When a toy quadcopter of 161 g lands badly, one of its four motor pods may come down on a stone or a step. A foot under each pod softens that knock and must stay in without adhesive. The pod's floor is flat, 0.9 mm thick, with a 4.0 mm hole on the rotor's axis. Measured up from the floor's outer face, a turning shaft head, 3.2 mm across, comes as low as 1.75 mm above that hole. Cooling holes start 5.5 mm from the axis and must stay open. It works outdoors from 0 to 40 °C, on grass and wood, and 240,000 are fitted a year, from below and by hand.

Rubber does both jobs: it cushions the pod, and it squeezes through a hole smaller than its own head. So the foot is a button, pressed in one piece.

The pad is 7.6 mm across and 1.9 mm thick, which keeps it well inside the cooling holes. Its lower edge is rounded 1.3 mm, so it slides over grass without being peeled off.

A 4 mm neck fills the hole over the floor's 0.9 mm. Above it a barb of 5 mm overlaps the hole by 0.5 mm all round, and tapers at the top so that a thumb can push it in. The shaft head limits the barb's height. I make it 0.7 mm, so its top is at 1.6 mm and 0.15 mm stays free with the rotor at its lowest. The mould parts at the shoulder, and the soft barb strips out of the core.

CAD program (OpenSCAD, mm):

```openscad
// Foot.

$fn = 96;

WALL = 0.9;  // thickness of the pod's floor, which the neck fills
FOOT_D = 7.6;
FOOT_HEIGHT = 1.9;
FOOT_NECK_D = 4;
FOOT_BARB_D = 5;
FOOT_BARB_HEIGHT = 0.7;
FOOT_FILLET = 1.3;

module section() {
    polygon(concat(
        [[0, -FOOT_HEIGHT]],
        [for (i = [0:24]) let (a = -90 + i * 90 / 24)
            [FOOT_D / 2 - FOOT_FILLET + FOOT_FILLET * cos(a),
             -FOOT_HEIGHT + FOOT_FILLET + FOOT_FILLET * sin(a)]],
        [
            [FOOT_D / 2, 0],
            [FOOT_NECK_D / 2, 0],
            [FOOT_NECK_D / 2, WALL],
            [FOOT_BARB_D / 2, WALL],
            [FOOT_BARB_D / 2, WALL + 0.25],
            [FOOT_NECK_D / 2 - 0.3, WALL + FOOT_BARB_HEIGHT],
            [0, WALL + FOOT_BARB_HEIGHT]
        ]
    ));
}

module foot() {
    rotate_extrude() section();
}

foot();
```
